- A strip across a paper tray, by which an operator sets two side guides alike and square. One lies near the tray's top, one near its lower end.
- Tray: painted steel, flat for 241 mm across between its side bends. The strip is glued on.
- Guides: they slide across the tray on plastic pads, 12 mm along the slope and 20 mm across it, whose undersides run 0.5 mm above the tray's face.
- Paper: sheets 60 to 210 mm wide slide down over the strip and must not catch on it.
- Load: the pads' rubbing and light hand pressure.
- Dry room, paper dust, wiped clean.
- 1,600 a year.

The pads' height fixes the thickness at 0.5 mm. At that thickness, aluminium 5052 stays flat, can be engraved and cut in one laser set-up, and takes an anodised face for the pads to rub on.

A length of 240 mm fills the tray's flat and stops short of the bends. The 20 mm width gives the 12 mm pads 4 mm on each side.

Ticks stand every millimetre, 3 mm long, with 6 mm at the fives and 10 mm at the tens. They are 0.15 mm wide and 0.3 mm deep, so 0.2 mm of metal remains below and wiping does not remove them.

A square 0.5 mm edge could catch a sheet sliding down. The uphill edge is therefore ground to a 10 degree bevel, about 2.6 mm wide, down to 0.05 mm. The longest ticks end before it.

The part in FreeCAD (millimetres):

```python
"""Tray scale. The edge that the sheets meet is bevelled."""

from math import radians, tan

import FreeCAD as App
import Part
from FreeCAD import Vector

SCALE_T = 0.5
TICK_W = 0.15
TICK_DEPTH = 0.3
SCALE_BEVEL = 10
TRAY_SCALE_W = 20
TRAY_SCALE_Y = 120
EDGE_T = 0.05


def scale_ticks(length):
    """Place and length of the millimetre ticks."""
    return [(x, 3 if x % 5 else 6 if x % 10 else 10) for x in range(2, length - 1)]


length = 2 * TRAY_SCALE_Y
half_w = TRAY_SCALE_W / 2
bevel_w = (SCALE_T - EDGE_T) / tan(radians(SCALE_BEVEL))

profile = Part.makePolygon([
    Vector(0, -half_w, 0),
    Vector(0, half_w, 0),
    Vector(0, half_w, EDGE_T),
    Vector(0, half_w - bevel_w, SCALE_T),
    Vector(0, -half_w, SCALE_T),
    Vector(0, -half_w, 0),
])
strip = Part.Face(profile).extrude(Vector(length, 0, 0))

ticks = Part.makeCompound([
    Part.makeBox(
        TICK_W, tick_length, TICK_DEPTH,
        Vector(x - TICK_W / 2, -tick_length / 2, SCALE_T - TICK_DEPTH),
    )
    for x, tick_length in scale_ticks(length)
])

result = strip.cut(ticks)
Part.show(result)
```
